Cables climb from the moving carriage of our treadmill to its tilting deck. At several points they must be held flat, side by side, so that only the free span between two holders bends. Design the holder.

The fullest run has cables of 13, 8, 6, 5 and 4.5 mm. Most holders stand on the face of an upright 4 mm steel plate. Take that face as datum: the deck's side beam passes 51 mm from it, and nothing may touch it. Others lie on top of a 5 mm thick steel arm. The cables must not creep lengthwise or twist in the holder, and a fitter must be able to replace one on site with ordinary cable ties. We use 200 a year.

The cables add up to 36.5 mm side by side, and there are 51 mm before the side beam. A flat plate 45 mm wide takes them and leaves 6 mm free.

Two ties, 20 mm apart, stop a cable from twisting as one tie would not. Each tie drops into a pair of notches 6 mm wide and 3 mm deep, so it cannot slide along the plate. Between the notch bottoms 39 mm remain, enough for the full row. A length of 40 mm leaves 7 mm of plate beyond each notch.

The load is only the cables' pull, so 3 mm S235 is ample and welds well to both the plate and the arm. It is laser-cut with rounded corners, without folds or threads, and coated with the frame that it is welded to.

CAD program (FreeCAD, mm):

```python
"""Cable saddle. The cables lie side by side on it along x, under two ties.

The origin is the middle of its underside; the upright plate's face, the brief's datum, lies at y = -22.5.
"""

import FreeCAD as App
import Part
from FreeCAD import Vector

SADDLE = (40, 45, 3)
SADDLE_NOTCH = (6, 3)
SIDES = (-1, 1)


def grid(w, h, x=0, y=0):
    """The corners of a w x h rectangle about x, y."""
    return [(x + i * w / 2, y + j * h / 2) for i in SIDES for j in SIDES]


saddle = Part.makeBox(*SADDLE, Vector(-SADDLE[0] / 2, -SADDLE[1] / 2, 0))
corners = [e for e in saddle.Edges if e.BoundBox.ZLength > SADDLE[2] / 2]
saddle = saddle.makeFillet(2, corners)

notches = [
    Part.makeBox(
        SADDLE_NOTCH[0],
        2 * SADDLE_NOTCH[1],
        SADDLE[2],
        Vector(x - SADDLE_NOTCH[0] / 2, y - SADDLE_NOTCH[1], 0),
    )
    for x, y in grid(SADDLE[0] / 2, SADDLE[1])
]

result = saddle.cut(notches)
Part.show(result)
```
